- Carries the welding-current brush of a turning table on an earthed steel cradle, and keeps the two apart electrically.
- Datum: top middle of the cradle plate's front edge. That edge is 20 high and is the only thing to fix to.
- Below it a painted sheet cover lies in the same plane. It has an open window 108 wide, from 79 to 250 below the datum.
- Behind the window is an earthed motor adapter. Its round rim comes within 3 of the cover's plane and reaches down to 85 below the datum; its screw heads come within 8 and reach down to 95.
- The brush holder's live steel foot, 96 wide, 44 high and 10 thick, sits in front, centred 94 below the datum. Its two M8 screws are 56 apart, and they are live too.
- The table turns 34 above the datum.
- The brush pushes back with 100 N, downward, 85 in front of the cradle's edge.
- Warm, with spatter and metal dust; 200 wanted a year.

A steel bracket with insulating bushes would need many small parts. A plain plate of phenolic laminate insulates by itself and stands the warmth. It is sawn from 12 mm strip, then drilled and counterbored.

At 140 by 117 it stands 22 mm past the live foot on each side and just covers its lower edge. Two M6 screws go into the cradle's edge at ±58, 10 below the top. Their counterbores, 7.6 deep, take a washer and head flush. About 55 mm of laminate separates them from the foot; dust's shortest ways to the cover are 14 mm, round the lower edge or out of a nut pocket.

At the back, pockets 20 wide and 7 deep take the live M8 nuts and washers. The last 1.4 mm of each nut stands in the cover's window and touches nothing; about 5 mm of air parts it from the earthed adapter's rim.

The brush's push gives 100 × 0.085 = 8.5 N m. Taken over the 10 mm below the M6 screws, that pulls each with about 425 N.

The part in CadQuery (millimetres):

```python
"""Brush plate."""

import cadquery as cq

CLEAR = {5: 5.5, 6: 6.6, 8: 9, 10: 11, 12: 13.5, 16: 17.5}
TOP_T = 20
TOP_Z = 637
PAD_W, PAD_H, PAD_T, PAD_SCREW_X, PAD_CBORE_D, PAD_CBORE = 140, 117, 12, 58, 13, 7.6
NUT_POCKET_D, NUT_POCKET = 20, 7
HOLDER_Z = 543
HOLDER_SCREW_X = 28

FROM_BELOW = cq.Plane(origin=(0, 0, 0), xDir=(-1, 0, 0), normal=(0, 0, -1))

PAD_TOP_HOLES = [(s * PAD_SCREW_X, -TOP_T / 2) for s in (-1, 1)]
PAD_HOLDER_HOLES = [(s * HOLDER_SCREW_X, HOLDER_Z - TOP_Z) for s in (-1, 1)]

plate = (
    cq.Workplane("XY", origin=(0, -PAD_H, 0))
    .box(PAD_W, PAD_H, PAD_T, centered=(True, False, False))
    .copyWorkplane(cq.Workplane("XY", origin=(0, 0, PAD_T)))
    .pushPoints(PAD_TOP_HOLES)
    .cboreHole(CLEAR[6], PAD_CBORE_D, PAD_CBORE)
    .copyWorkplane(cq.Workplane(FROM_BELOW))
    .pushPoints(PAD_HOLDER_HOLES)
    .cboreHole(CLEAR[8], NUT_POCKET_D, NUT_POCKET)
)

result = plate
```
